A quadcopter's motor, 40 mm across at its base, must be mounted on a nylon arm end so that it comes off as a unit when a bearing wears. The motor has four M3 threads on a 25 mm circle, at 45 degrees to the arm, and three 3 mm leads that rise 13.5 mm inward of its axis through an 11 mm seal; the arm end offers four M3 threaded inserts in a flat top, 33 mm inward and 8 mm to either side, and 17 mm outward and 17 mm to either side. Under each of the motor's threads the top has a recess for a screw's head, 6.5 mm across and 2 mm deep. Full thrust pulls up with 22 N and the torque reaches 0.45 N m. We need 400 a year, for use outdoors.

Screwed straight to nylon, the motor's bolts would press on plastic that creeps, and work loose. A metal plate between them spreads the load, and the motor can be bolted to it on the bench, from below. Button heads, 5.7 mm across and 1.65 mm high, go into the arm end's recesses, so the plate lies flat.

All features lie in one plane, so it is laser cut from 2 mm 6061-T6, tumbled to take off the edges, and anodised.

The outline follows the screws: 26 mm wide at the inner pair, 42 mm at the outer, 58 mm long, with each hole's centre at least 4 mm from the edge. The outer pair carries 22 x 33 / 50 = 14.5 N, so about 7 N on each insert.

All four screws stand clear of the motor's base, so a key reaches them from above with the motor in place. An 11 mm hole takes the leads' seal. A 12 mm hole clears the motor's shaft end, with 2 mm of metal left between the two.

The model, in build123d:

```python
"""Motor plate."""

import math
from build123d import *

M3_CLEAR = 3.4
LEAD_HOLE = 11
INNER_SCREWS = [(-33, 8), (-33, -8)]
OUTER_SCREWS = [(17, 17), (17, -17)]
MOTOR_PLATE_T, MOTOR_PLATE_EDGE, MOTOR_PLATE_HOLE = 2, 4, 12
MOTOR_PCD = 25
BASE_WINDOW_AT = 13.5


def sin(degrees):
    return math.sin(math.radians(degrees))


def cos(degrees):
    return math.cos(math.radians(degrees))


def turned(x, y, degrees):
    return x * cos(degrees) - y * sin(degrees), x * sin(degrees) + y * cos(degrees)


def rounded(corners, radius):
    face = Face(Wire.make_polygon(corners))
    return face.fillet_2d(radius, face.vertices())


PHASE_X = -BASE_WINDOW_AT
MOTOR_SCREWS = [turned(MOTOR_PCD / 2, 0, angle) for angle in (45, 135, 225, 315)]

(inner_x, inner_y), (outer_x, outer_y), edge = INNER_SCREWS[0], OUTER_SCREWS[0], MOTOR_PLATE_EDGE
side = [(inner_x - edge, inner_y + edge), (0, outer_y + edge), (outer_x + edge, outer_y + edge)]
with BuildPart() as plate:
    with BuildSketch():
        add(rounded([*[(x, -y) for x, y in side], *reversed(side)], edge))
        with Locations(*INNER_SCREWS, *OUTER_SCREWS, *MOTOR_SCREWS):
            Circle(M3_CLEAR / 2, mode=Mode.SUBTRACT)
        Circle(MOTOR_PLATE_HOLE / 2, mode=Mode.SUBTRACT)
        with Locations((PHASE_X, 0)):
            Circle(LEAD_HOLE / 2, mode=Mode.SUBTRACT)
    extrude(amount=MOTOR_PLATE_T)

result = plate.part
```
